Insulation is needed over the hot chamber of a benchtop furnace. The chamber is a 256 × 300 mm ceramic box at up to 1000 °C, and it is drawn out forward for repair while this part stays in place.

- Supports: two upright insulating walls, 272 mm apart and 70 mm thick. Their level tops are the datum.
- Casing: sheet metal, 412 mm wide and 393 mm deep inside, with its top 76 mm above the datum. Cooling air passes outside it.
- Below: the chamber's top is 8 mm under the datum, with soft packing between. The packing may push the part up against the casing.
- With the chamber out, the part must carry its own weight across the gap.
- Heat: of about 700 W lost by the whole furnace, allow 200 W here, with up to 900 K across the part.
- The furnace has an 80 kg limit, so keep weight down.
- 3,600 a year.

If this insulation lay on the chamber, it would drop when the chamber was drawn out. So it is one slab that spans the gap and rests about 69 mm on each wall.

Ceramic fibre board is light and stiff enough. At 0.3 kg/l the slab weighs 3.6 kg. The part over the gap weighs 23.5 N, which bends it with 23.5 × 272 / 8 = 800 N·mm. On a section of 392 × 75² / 6 mm³ that is about 0.002 MPa.

It is 75 mm thick, nearly all the height there is. Straight up from the chamber it passes about 0.15 × 0.256 × 0.300 × 900 / 0.075 = 138 W. Heat spreading at the edges adds to that, so the 200 W limit is still to be tested.

The outline is 410 × 392 mm, which leaves 1 mm a side in width and 1 mm in depth for sliding it into the casing. All faces are flat, so sawing finishes it.

CAD program (build123d, mm):

```python
"""Roof slab. Lies on the wall slabs, so that the muffle draws out forward for a new coil"""

from build123d import *

CHAMBER_W = 200
MUFFLE_Y = 45
MUFFLE_L = 300
MUFFLE_WALL = 28
MUFFLE_W = CHAMBER_W + 2 * MUFFLE_WALL
MUFFLE_END = MUFFLE_Y + MUFFLE_L
WALL_T = 70
ROOF_T = 75
BACK_T = 65
LINING_Y = 33
BOARD_PLAY = 1
BLANKET = 8  # soft 10 mm blanket as packed: it takes up the fired muffle's scatter and growth
TUNNEL_W = MUFFLE_W + 2 * BLANKET
BACK_Y = MUFFLE_END + 2 * BLANKET
BULKHEAD_Y = BACK_Y + BACK_T
SLAB_L = BULKHEAD_Y - LINING_Y - BOARD_PLAY
CASING_W = TUNNEL_W + 2 * WALL_T


def block(w, h, start, end, mode=Mode.ADD):
    """A square feature along z."""
    with Locations((0, 0, (start + end) / 2)):
        Box(w, h, abs(end - start), mode=mode)


w = CASING_W - 2 * BOARD_PLAY
d = SLAB_L
h = ROOF_T

with BuildPart() as board:
    block(w, d, 0, h)

result = board.part
```
